This bar runs under the front panel of a 27 kg benchtop coater. It holds the panel's lower edge, stands on the two front feet and lets in the cooling air.

Datum (mm): x rearward from the covers' front edge, y from the middle, z up from half height.

- Corner posts, y ±212 to ±221: lugs with front face x −3.5 and 3.4 holes at y ±216.5, z −68; ledges at z −64.4 bear the bar. End plates begin at y ±221 and reach forward to x −42.
- Panel: back face x −9.5, lower edge z −64.25, holes at y 0/±190, z −61.25.
- Bottom cover: 1.5 thick, outer face z −87.5, front edge x 0, to be supported from inside.
- Feet: 20 across, at x −4, y ±206, tops at z −87.5; M4 screws enter 5.2. Up to 130 N each.
- Chassis: front x 4, underside z −79.5.
- Fan: 21 m³/h. No opening may admit a 12 mm test finger.
- Yearly need: 150.

Air has to pass through a bar that also carries feet and panel. That suggests a closed hollow, 441.4 mm long, which a cutter cannot reach inside. So it is extruded in 6063-T6, then sawn, milled, drilled and powder-coated.

- **Air.** Forty-two slots, 6 mm wide, open the sloping underside of the nose. Nothing dropped from above falls in, and a finger stays out. Eight windows of 40 × 8 mm lead on through the rear web. They total 2450 mm², so 21 m³/h passes at 0.0058/0.00245 = 2.4 m/s.
- **Web.** It is 6 mm thick, which gives the M3 screws of panel and posts a thread two diameters long.
- **Feet.** The bar is solid behind the hollow, where the M4 threads go 6.5 mm deep. Seats 21 mm across and 1 mm deep bring the feet level with the cover.
- **Cover.** A 3 mm lip reaches 7 mm inside the cover's front edge and supports it, with 0.2 mm of play.
- **Ends.** The bar is 441.4 mm long, 0.3 mm less at each end than the 442 mm between the end plates. A bar of the full 442 mm would be 0.3 mm too long once its ends and the plates are coated, about 0.08 mm on each face. This one keeps 0.6 − 4 × 0.08 = 0.28 mm of play.

CAD program (build123d, mm):

```python
"""Lower bezel."""

from build123d import *

UP = (0, 0, 1)
REAR = (1, 0, 0)
FRONT = (-1, 0, 0)
LEFT = (0, 1, 0)
UNDER = (Align.CENTER, Align.CENTER, Align.MAX)
BOTH = (1, -1)
PITCH = {3: 0.5, 4: 0.7, 5: 0.8, 8: 1.25}


def spot(x, y, z, way=UP):
    """A place whose z axis looks that way."""
    return Location(Plane((x, y, z), x_dir=LEFT if way[0] else REAR, z_dir=way))


def out(places, by):
    """The same places, shifted along their own z."""
    return [place * Pos(0, 0, by) for place in places]


def behind(places, wall):
    """The same places on the far side of a wall, looking the other way."""
    return [place * Pos(0, 0, -wall) * Rot(180, 0, 0) for place in places]


CASE_W = 450
CASE_H = 175
COVER_T = 1.5
TRIM_Y, TRIM_Z = CASE_W / 2 + 1, CASE_H / 2 + 1  # the grey parts stand 1 proud of the covers
TRIM_T = 5
TRIM_IN = TRIM_Y - TRIM_T
POST_D = 26
POST_IN = 212
POST_LUG = 3.5
LUG_Z = 75
NOSE_D, NOSE_Z = 42, 72
PANEL_X = -12
PANEL_T = 2.5
PANEL_HOLES = 122.5
PANEL_BACK, SILL_Z = PANEL_X + PANEL_T, 64.5
BEZEL_WEB = -POST_LUG - PANEL_BACK
AIR_SLOT_W, AIR_SLOT_Z, AIR_SLOTS = 6, 2 - NOSE_Z, GridLocations(0, 10, 1, 42).local_locations
AIR_WINDOW, AIR_WINDOWS = (40, 8), [spot(-POST_LUG, 48 * (k - 3.5), -73, REAR) for k in range(8)]
BEZEL_SCREWS = [spot(0, (POST_IN + TRIM_IN) / 2, j * 68, REAR) for j in BOTH]
PANEL_SCREWS = [spot(PANEL_X, i * 190, j * PANEL_HOLES / 2, FRONT) for i in BOTH for j in BOTH]
PANEL_SPARES = [spot(PANEL_X, 0, j * PANEL_HOLES / 2, FRONT) for j in BOTH]
FRONT_FEET, FOOT_SEAT_D, FOOT_TAP = [spot(-4, i * 206, -CASE_H / 2) for i in BOTH], 21, 6.5


def span(width):
    return -width / 2, width / 2


def drill(places, d, depth):
    with Locations(*places):
        Cylinder(d / 2, depth, align=UNDER, mode=Mode.SUBTRACT)


def tap(places, d, depth):
    """Blind threads, drilled three pitches deeper."""
    drill(places, d, depth)
    drill(places, d - PITCH[d], depth + 3 * PITCH[d])


def outline(points, plane=Plane.XY):
    """A polygon of (u, v), or (u, v, radius) where the corner is round."""
    with BuildSketch(plane) as sketch:
        area = sum(a[0] * b[1] - a[1] * b[0] for a, b in zip(points, [*points[1:], points[0]]))
        Polygon(*[p[:2] for p in points[::1 if area > 0 else -1]], align=None)
        for u, v, radius in (p for p in points if len(p) == 3):
            fillet(sketch.vertices().sort_by_distance((u, v, 0))[0], radius)
    return sketch.sketch


def along_y(points, y, mode=Mode.ADD):
    """Extrudes an outline of (x, z) between two values of y."""
    extrude(outline(points, Plane.XZ.offset(-y[0])), y[1] - y[0], dir=LEFT, mode=mode)


def bezel_threads(j):
    holes = out(PANEL_SCREWS + PANEL_SPARES, -PANEL_T) + [Rot(turned, 0, 0) * place for turned in (0, 180) for place in out(BEZEL_SCREWS, -POST_LUG)]
    return [place for place in holes if j * place.position.Z > 0]


def bezel_bar(j):
    """The extruded bar above (1) or below (-1) the front panel, with its threads."""
    wall, step, ledge = 3, -35.5, CASE_H / 2 - COVER_T - 0.2
    skin = [(0, TRIM_Z), (-POST_D, TRIM_Z, 2), (-NOSE_D, NOSE_Z, 1), (-NOSE_D, SILL_Z + wall), (step, SILL_Z + wall), (step, SILL_Z), (PANEL_BACK, SILL_Z), (PANEL_BACK, 57),
            (-POST_LUG, 57), (-POST_LUG, LUG_Z + 2.5), (0, LUG_Z + 2.5), (0, ledge - wall), (7, ledge - wall), (7, ledge), (0, ledge)]
    void = [(PANEL_BACK, 78), (-15, TRIM_Z - wall), (1.3 - POST_D, TRIM_Z - wall), (wall - NOSE_D, SILL_Z + 2 * wall), (step + wall, SILL_Z + 2 * wall),
        (step + wall, SILL_Z + wall), (PANEL_BACK, SILL_Z + wall)]
    along_y([(x, j * z, *radius) for x, z, *radius in skin], span(2 * TRIM_IN - 0.6))  # leaves room for the coats on its ends and the end plates
    along_y([(x, j * z) for x, z in void], span(2 * TRIM_IN), Mode.SUBTRACT)
    drill(bezel_threads(j), 3, BEZEL_WEB)  # M3


with BuildPart() as bezel:
    bezel_bar(-1)
    with BuildSketch(Plane((-NOSE_D, 0, AIR_SLOT_Z))), Locations(*AIR_SLOTS):
        SlotOverall(2 * (NOSE_D - POST_D), AIR_SLOT_W)
    extrude(amount=-TRIM_Z - AIR_SLOT_Z, mode=Mode.SUBTRACT)
    with BuildSketch(*AIR_WINDOWS):  # lead the air through the web
        SlotOverall(*AIR_WINDOW)
    extrude(amount=-BEZEL_WEB, mode=Mode.SUBTRACT)
    drill(FRONT_FEET, FOOT_SEAT_D, TRIM_Z - CASE_H / 2)
    tap(behind(FRONT_FEET, 0), 4, FOOT_TAP)

result = bezel.part
```
